Closing the rod end of an air cylinder, this cover also guides a 16 mm rod that turns and slides. From its inner face: the body's 42 mm seat surrounds it up to a snap ring at 13.9 mm, the body ends at 17.5 mm, and beyond that a 30 mm pilot hole in a 20 mm plate locates it. It carries a 16 × 18 × 15 mm bush, which must start at least 14 mm up, a 16 × 22 × 3.6 mm rod seal, a 39 × 1.5 mm O-ring and two 4 mm dowels on a 26 mm circle. Two opposed radial pins, 4.96 mm thick, lie at 5.5 mm, with heads 5.4 mm across flats seated 19.1 mm from the axis; a 4 mm screw dog enters at 3.5 mm, square to them, its tip 18.2 mm from the axis. A jam at 1 MPa loads each pin with up to 628 N along the rod and each dowel with 370 N sideways. Yearly need: 4,000.

Bush, seal and plug must share one axis, so the plug and all bores are turned in one chucking from 6061-T6 bar; the boss follows, then milling and anodising.

The plug is 41.9 mm across and the boss 30 mm, ending 18 mm above the body, below the plate's top. An 18 mm seat, 29 mm deep, puts the bush at its upper end; the rod seal's groove sits just above.

The dowel holes are 3.98 mm for a press fit. They stand at 45° to the radial pins, clear of pins and screw, with 2.0 mm of wall to the bush seat. Below the 5 mm pin holes 3.0 mm of metal remains to take the rod's thrust. Flat rebates with a ledge stop the pin heads turning.

The O-ring groove starts at 9.5 mm, above pins and screw, so the ring crosses no hole on its way in. A slot 4.1 mm wide takes the dog on its flanks; its floor is 1.7 mm clear of the tip.

The part in FreeCAD (millimetres):

```python
"""Front cover. Plug and boss, from its inner face: it carries the bush, the rod seal, the track pins and the dowels."""

import FreeCAD as App
import Part
from FreeCAD import Vector
from math import radians, tan

COATED_SLIP = 0.1
DOWEL_PRESS = 0.02
EDGE = 0.3
DRILL_POINT = 140
BODY_L = 69
SEAT_D = 42
FRONT_STEP_Z = 51.5
FRONT_RING_Z = 65.4
DOG_SLOT_W, DOG_SLOT_L, DOG_SLOT_FLOOR, POCKET_R = 4.1, 6.5, 16.5, 1.5  # the dog touches only the slot's flanks
GLAND_W = 2
GLAND_DEPTH = 1.15
COVER_GLAND_D = SEAT_D - 2 * GLAND_DEPTH
COVER_D = SEAT_D - COATED_SLIP
BOSS_D, BOSS_H, BOSS_R = 30, 18, 1
PLUG_L = FRONT_RING_Z - FRONT_STEP_Z
COVER_L = BODY_L + BOSS_H - FRONT_STEP_Z
COVER_GLAND_AT = 9.5  # above the track pins and the locking screw, so the O-ring crosses no hole on its way in
ROD_D = 16
ROD_HOLE = ROD_D + 0.4
BUSH_D = 18
BUSH_SEAT_L = 29
ROD_SEAL_D = 22
ROD_SEAL_W = 4
ROD_SEAL_AT = 30
DOWEL_D = 4
DOWEL_R = 13
DOWEL_IN = 11
DOWEL_SEAT_D, DOWEL_SEAT_L = DOWEL_D - DOWEL_PRESS, DOWEL_IN + 0.6
DIAGONAL = 45  # the dowels stand so far round from the track pins, and clear of the locking screw
TRACK_Z, PIN_HOLE = 57, 5  # the metal under the pins takes the rod's thrust while it swings
PIN_HEAD_FLATS = 5.4
PIN_SEAT = 19.1
LEDGE_AT = TRACK_Z - FRONT_STEP_Z + (PIN_HEAD_FLATS + COATED_SLIP) / 2

ORIGIN, X, Z = Vector(0, 0, 0), Vector(1, 0, 0), Vector(0, 0, 1)


def point_of(d):
    """Length of a drill's point."""
    return d / 2 / tan(radians(DRILL_POINT / 2))


def half_section(points):
    """Half of a round piece's section, from (radius, height) corners."""
    corners = [Vector(x, 0, z) for x, z in points]
    return Part.Face(Part.makePolygon(corners + corners[:1]))


def bit(steps):
    """The shape of a stepped hole that runs down from z = 0, from (diameter, depth) corners."""
    corners = [(d / 2, -depth) for d, depth in steps]
    return half_section([(0, 0), *corners]).revolve(ORIGIN, Z, 360)


def blind_hole(d, depth):
    """A reamed hole with a broken mouth, ending in the drill's point."""
    return bit([(d + 2 * EDGE, 0), (d, EDGE), (d, depth), (0, depth + point_of(d))])


def gland(r, start, width, floor_d):
    """Corners of a groove in a round face of radius r, going up."""
    return [(r, start), (floor_d / 2, start), (floor_d / 2, start + width), (r, start + width)]


r, bush, hole = COVER_D / 2, BUSH_D / 2, ROD_HOLE / 2
seat = blind_hole(DOWEL_SEAT_D, DOWEL_SEAT_L)
cover = half_section([
    (bush + EDGE, 0), (r - EDGE, 0), (r, EDGE), *gland(r, COVER_GLAND_AT, GLAND_W, COVER_GLAND_D),
    (r, PLUG_L - EDGE), (r - EDGE, PLUG_L), (BOSS_D / 2, PLUG_L), (BOSS_D / 2, COVER_L), (hole, COVER_L),
    *reversed(gland(hole, ROD_SEAL_AT, ROD_SEAL_W, ROD_SEAL_D)), (hole, BUSH_SEAT_L), (bush, BUSH_SEAT_L), (bush, EDGE),
]).revolve(ORIGIN, Z, 360)
top_edges = [e for e in cover.Edges if abs(e.CenterOfMass.z - COVER_L) < 1e-4]
cover = cover.makeFillet(BOSS_R, [max(top_edges, key=lambda e: e.Length)])

seat = seat.rotated(ORIGIN, X, 180).translated(Vector(DOWEL_R, 0, 0))
for angle in (DIAGONAL, DIAGONAL + 180):
    cover = cover.cut(seat.rotated(ORIGIN, Z, angle))

for x in (PIN_SEAT, -PIN_SEAT - r):  # rebates for the track pins' heads
    cover = cover.cut(Part.makeBox(r, COVER_D, LEDGE_AT, Vector(x, -COVER_D / 2, 0)))
cover = cover.cut(Part.makeCylinder(PIN_HOLE / 2, SEAT_D, Vector(-SEAT_D / 2, 0, TRACK_Z - FRONT_STEP_Z), X))

slot = Part.makeBox(DOG_SLOT_W, r, DOG_SLOT_L, Vector(-DOG_SLOT_W / 2, -DOG_SLOT_FLOOR - r, 0))
slot = slot.makeFillet(POCKET_R, [e for e in slot.Edges if e.BoundBox.ZLength > DOG_SLOT_L / 2])
cover = cover.cut(slot)

result = cover.removeSplitter()
Part.show(result)
```
